A plumber lowers a drinking jet with this screw, which closes off a 3 mm water port crossing its path. Depths are from the flat that it enters: a 9 mm bore to 8.2 mm, to be sealed by a 6.5 x 1.5 mm O-ring, then an M7 x 0.5 thread to 20 mm, with the port between 16 and 19 mm. A fixed 2 mm pin passes beside the axis at a depth of 10 mm, its near side 2.1 mm off the axis, and must keep the screw from being backed out against 5 bar. Fully open, nothing should stand out of the flat; the flow is 1.5 L/min, and 3,000 are wanted yearly.

All the work is done by lengths along one axis, so the screw is turned from 316 bar and slotted for a plain screwdriver.

It is 16 mm long. With its head flush, its end just reaches the port's edge and the passage is fully open. The head is 5.2 mm long in an 8.2 mm bore, so it seats after 3 mm, or six turns, when the end has crossed the whole port.

Between head and thread is a 4 mm neck, which passes the pin with 0.1 mm to spare. The neck ends at 11 mm, level with the pin's inner side when the screw is fully open, so the thread's shoulder meets the pin there and it cannot come out.

The 8.8 mm head has a 6.6 mm groove that squeezes the O-ring by 20%, and that friction helps to hold the setting. At 1.5 L/min a 3 mm port hardly throttles until it is mostly covered, so the jet falls mainly in the last turns.

CAD program (CadQuery, mm):

```python
"""Flow screw."""

import cadquery as cq

HEX_AF = 25
PORT_D, PORT_OFF = 3, 5  # drilled port that this screw throttles; its centre is 5 past the axis of the hexagon whose flat the screw enters
FINE_CHAMFER = 0.3
GROOVE_W = 2
GROOVE_DEPTH = 1.2
FLOW_BORE_D = 9
FLOW_PLAY = 0.1
FLOW_CROWN_D = 5
FLOW_CROWN_H = 0.4
SLOT_W = 1.6
SLOT_L = 1.7
FLOW_HEAD_L, FLOW_GROOVE_AT, FLOW_NECK_D = 5.2, 3.4, 4
FLOW_M = 7
PIN_D = 2
PIN_AT = 10
FLOW_L, FLOW_NECK_TO = HEX_AF / 2 + PORT_OFF - PORT_D / 2, PIN_AT + PIN_D / 2

head_r = FLOW_BORE_D / 2 - FLOW_PLAY
groove_r = FLOW_BORE_D / 2 - GROOVE_DEPTH
groove_top = -FLOW_GROOVE_AT + GROOVE_W / 2
groove_bottom = -FLOW_GROOVE_AT - GROOVE_W / 2

# Half section, radius against height, from the crown down to the tip
profile = [
    (0, 0),
    (FLOW_CROWN_D / 2, 0),
    (head_r, -FLOW_CROWN_H),
    (head_r, groove_top),
    (groove_r, groove_top),
    (groove_r, groove_bottom),
    (head_r, groove_bottom),
    (head_r, -FLOW_HEAD_L),
    (FLOW_NECK_D / 2, -FLOW_HEAD_L),
    (FLOW_NECK_D / 2, -FLOW_NECK_TO),
    (FLOW_M / 2, -FLOW_NECK_TO),
    (FLOW_M / 2, -FLOW_L + FINE_CHAMFER),
    (FLOW_M / 2 - FINE_CHAMFER, -FLOW_L),
    (0, -FLOW_L),
]

screw = cq.Workplane("XZ").polyline(profile).close().revolve(360, (0, 0), (0, 1))

# Screwdriver slot
slot = cq.Workplane("XY").rect(FLOW_BORE_D, SLOT_W).extrude(-SLOT_L)

result = screw.cut(slot)
```
